A device clips to a 35 mm DIN rail, and this sliding latch holds the near lip, 1 or 1.5 mm thick, without play until a 4 × 0.8 mm screwdriver pulls it back. Measured from the rail's centreline and face, the lip's edge is 17.3 to 17.6 mm out; the latch runs in a nylon channel 11.1 mm wide, between a ceiling at the face and guide lips 4 mm behind it, 8.6 mm apart, 4 mm long and centred 22.2 and 36.8 mm out. A 3 mm coil spring, 1.6 mm behind the face, pushes inward from a seat 3 mm wide that hangs 2.6 mm from the ceiling, 36 to 38 mm out, with 8 N on the rail and 12 N open; beyond 41.5 mm the channel is 12.6 mm wide, and a cover fitted later puts a wall 43.7 to 45 mm out, its edge 0.5 mm behind the face, across a ceiling groove 4.6 × 0.7 mm that starts 39 mm out, for 100,000 devices a year.

Two lip thicknesses have to be held tight by one spring. I mould the latch in acetal, which slides easily on nylon, and keep every face open along one pull, so the tool needs no slides.

The nose's ramp, at about 45°, pushes the latch back as the device is pressed on. Above it a 45° wedge meets the lip before the latch reaches its inner stop, so the spring takes up either thickness, and the tip still reaches at least 1.1 mm behind the lip. The nose is split into two prongs 2.6 mm wide, as a solid 8.2 mm block would sink.

A lug meets the cover's wall after 2.8 mm. The tip is then 18.0 mm out, 0.4 mm clear of the lip. Notches in the plate line up with the guide lips only at 4.5 mm, so under the cover the latch cannot drop out. The head's screwdriver pocket is 4.4 mm wide and 2 mm deep.

CAD program (build123d, mm):

```python
"""Rail latch. On a rail its wedge bears on the lip before the stop, so that the spring draws the device tight on the rail.
Y 0 is the rail's centreline, and out is -Y; the rail's face is at Z 5.5, and behind it is -Z."""

from build123d import *

DRAFT = 0.5
PLAY = 0.1
WALL = 1.4
SUB = Mode.SUBTRACT
RAIL_Y = 17.75
RAIL_Z = 5.5
LIP_SLOT = 1.65
HOOK_Z = RAIL_Z - LIP_SLOT
TRAY_Y = 43.4
TRAY_GAP = 0.35
LATCH_X, LATCH_Z, LATCH_STROKE = 5.4, 1.6, 2.8
NOSE_X, NOSE_TIP, NOSE_Z, NOSE_LAND, NOSE_WEDGE = 4.1, -15.2, 0.6, 1, 1.2
HEAD_X, HEAD_Y, HEAD_FRONT, HEAD_BULGE, HEAD_Z, KNOB_Y = 6, -41.5, -44.4, 2.3, 4.5, -45.5
PRY_W, PRY_Y, PRY_H = 4.4, (-45.7, -43), 2  # a screwdriver 4 x 0.8 goes in aslant, under the cover's edge
LIPS_Y, LIP_L, FIT_PULL, LUG_Z = (-36.8, -22.2), 4, 4.5, 6
COIL_D = 3
COIL_Y = (-36, -20)
COIL_Z = 3.9


def both(half):
    return -half, half


def block(x, y, z, mode=Mode.ADD):
    """A box between two sizes on each axis."""
    with Locations(tuple(sum(span) / 2 for span in (x, y, z))):
        Box(*(abs(b - a) for a, b in (x, y, z)), mode=mode)


def patch(u, v, mode=Mode.ADD):
    """A rectangle between two sizes on each axis of the sketch."""
    with Locations((sum(u) / 2, sum(v) / 2)):
        Rectangle(abs(u[1] - u[0]), abs(v[1] - v[0]), mode=mode)


def prism(plane, points, span):
    """An outline, extruded between two distances from its plane."""
    with BuildPart() as part:
        with BuildSketch(plane.offset(span[0])):
            Polygon(*points, align=None)
        extrude(amount=span[1] - span[0], dir=plane.z_dir)
    return part.part


top, root, wedge_y = RAIL_Z - 0.2, COIL_Y[1] + WALL, NOSE_TIP - NOSE_LAND
lug_y = LATCH_STROKE - TRAY_Y - TRAY_GAP + PLAY / 2
nose = [(COIL_Y[1], LATCH_Z), (root, NOSE_Z), (-RAIL_Y, NOSE_Z), (NOSE_TIP, HOOK_Z - 0.5), (NOSE_TIP, HOOK_Z),
        (wedge_y, HOOK_Z), (wedge_y - NOSE_WEDGE, HOOK_Z + NOSE_WEDGE), (COIL_Y[1], HOOK_Z + NOSE_WEDGE)]
with BuildPart() as part:
    with BuildSketch(Plane.XY.offset(LATCH_Z)) as head:  # with a slot for a screwdriver
        with BuildLine():
            Polyline((HEAD_X, HEAD_FRONT), (HEAD_X, HEAD_Y), (-HEAD_X, HEAD_Y), (-HEAD_X, HEAD_FRONT))
            ThreePointArc((-HEAD_X, HEAD_FRONT), (0, HEAD_FRONT - HEAD_BULGE), (HEAD_X, HEAD_FRONT))
        make_face()
        fillet(head.vertices().group_by(Axis.Y)[0], 1)
    extrude(amount=HEAD_Z - LATCH_Z, taper=DRAFT)
    block(both(PRY_W / 2), PRY_Y, (HEAD_Z - PRY_H, HEAD_Z), SUB)
    with Locations((0, KNOB_Y, LATCH_Z / 2)):
        Cylinder(1, LATCH_Z)
    fillet(part.edges().sort_by(Axis.Z)[0], 0.6)
    with BuildSketch(Plane.XY.offset(LATCH_Z)):  # plate; its notches pass the guide lips before the cover is on
        patch(both(LATCH_X), (HEAD_Y - 1, root))
        with Locations(*[(x, y + FIT_PULL) for x in both(LATCH_X) for y in LIPS_Y]):
            Rectangle(2 * (LATCH_X - NOSE_X), LIP_L + 0.4, mode=SUB)
    extrude(amount=HEAD_Z - LATCH_Z)
    add(prism(Plane.YZ, nose, both(NOSE_X)))
    block(both(COIL_D / 2), (root, NOSE_TIP), (0, top), SUB)  # parts the nose into two prongs
    block(both(COIL_D / 2 + WALL), (lug_y, root), (LATCH_Z, top))  # spring trough
    block(both(COIL_D / 2 + 0.2), (COIL_Y[0] - 2.5, COIL_Y[1]), (COIL_Z - COIL_D / 2, top), SUB)
    block(both(2), (lug_y, HEAD_Y + 2.3), (top, LUG_Z))  # stops against the cover

result = part.part
```
